- Front plate of a pump drawer in a 4U rack unit: closes the bay, lets cooling air in and holds the drawer shut.
- Datum: the plate's lower left corner; x right, z up. The neighbouring front plates leave x = -2 to 131.5 free; height 176 mm.
- Liquid pressure and springs push the drawer outwards with up to 550 N. The frame behind has M4 threads at (6.5, 10), (6.5, 166.5), (123.5, 10) and (123.5, 55), used by hand without loose parts.
- Drawer body: fixing threads behind at (8.5, 22.5), (8.5, 143), (64, 7.5), (124, 143), (100.5, 22.5) and (100.5, 65).
- A 5 mm thick hand lever, z = 76 to 81, passes through the plate's plane from x = 88 to beyond the right edge. Its locking screw, M4, enters at (8.5, 89.5).
- A fixed steel tooth lies in that plane, x = 124 to 137, z = 68 to 84.
- 2,000 a year.

The push of 550 N goes through four screws, unevenly, so I count on 250 N at one. The nearest drawer fixing lies up to 26 mm off; a 30 mm wide strip of 3 mm plate then sees 250 × 26 / 45 = 144 MPa. 5052 aluminium bears that; it is laser-cut, tumbled and anodised, as it is the visible front.

Holes of 6.5 mm take clinched retainers for captive thumb screws. Six countersinks of 8.4 mm keep the drawer's M4 screws flush.

A slot from x = 84 to the right edge gives the lever 0.5 mm above and below. It opens into a notch round the tooth, with 1.5 mm at its tip and 1 mm above and below.

Air enters through two patches of 26 holes, 5 mm across. Staggered rows leave even webs of 2.7 mm. The patches lie above and below the lever, so it does not cover them.

The model, in CadQuery:

```python
"""Pump face."""

import cadquery as cq

HEIGHT = 176
PLATE_T = 3
FACE_W = 130
FACE_GAP = 1.5
TOOTH_X, TOOTH_Z = 124, (68, 84)
VENT_D, VENT_PITCH, VENT_ROW = 5, 7.7, 6.7
FACE_SINK = 8.4  # countersinks for M4
CAPTIVE_HOLE = 6.5
LEVER_Z = 76
LEVER_T = 5

PUMP_FACE_SCREWS, HOOD_FACE_SCREW = [(8.5, 22.5), (8.5, 143), (64, 7.5)], [(124, 143)]
PIVOT_SCREWS = [(100.5, 22.5), (100.5, 65)]
PUMP_CAPTIVES = [(6.5, 10), (6.5, 166.5), (123.5, 10), (123.5, 55)]
LEVER_CAPTIVE = [(8.5, 89.5)]


def vents(x, top, count):
    """Four staggered rows of holes, the long ones of so many."""
    return [
        (x + VENT_PITCH * (k - (n - 1) / 2), top - row * VENT_ROW)
        for row, n in enumerate([count - 1, count] * 2)
        for k in range(n)
    ]


def panel(xs, zs, radius):
    return (
        cq.Workplane("XZ")
        .center(sum(xs) / 2, sum(zs) / 2)
        .rect(xs[1] - xs[0], zs[1] - zs[0])
        .extrude(PLATE_T)
        .edges("|Y")
        .fillet(radius)
    )


face = (
    panel((0, FACE_W), (0, HEIGHT), 2.5)
    .cut(panel((TOOTH_X - FACE_GAP, FACE_W + 5), (TOOTH_Z[0] - 1, TOOTH_Z[1] + 1), 1.5))
    .cut(panel((84, FACE_W), (LEVER_Z - 0.5, LEVER_Z + LEVER_T + 0.5), 0.5))
)

result = (
    face.faces("<Y")
    .workplane(origin=(0, 0, 0))
    .pushPoints(vents(60.5, 138.3, 7) + vents(60.5, 44.3, 7))
    .hole(VENT_D)
    .pushPoints(PUMP_FACE_SCREWS + HOOD_FACE_SCREW + PIVOT_SCREWS)
    .cskHole(4.5, FACE_SINK, 90)
    .pushPoints(PUMP_CAPTIVES)
    .hole(CAPTIVE_HOLE)
    .pushPoints(LEVER_CAPTIVE)
    .hole(5)
)
```
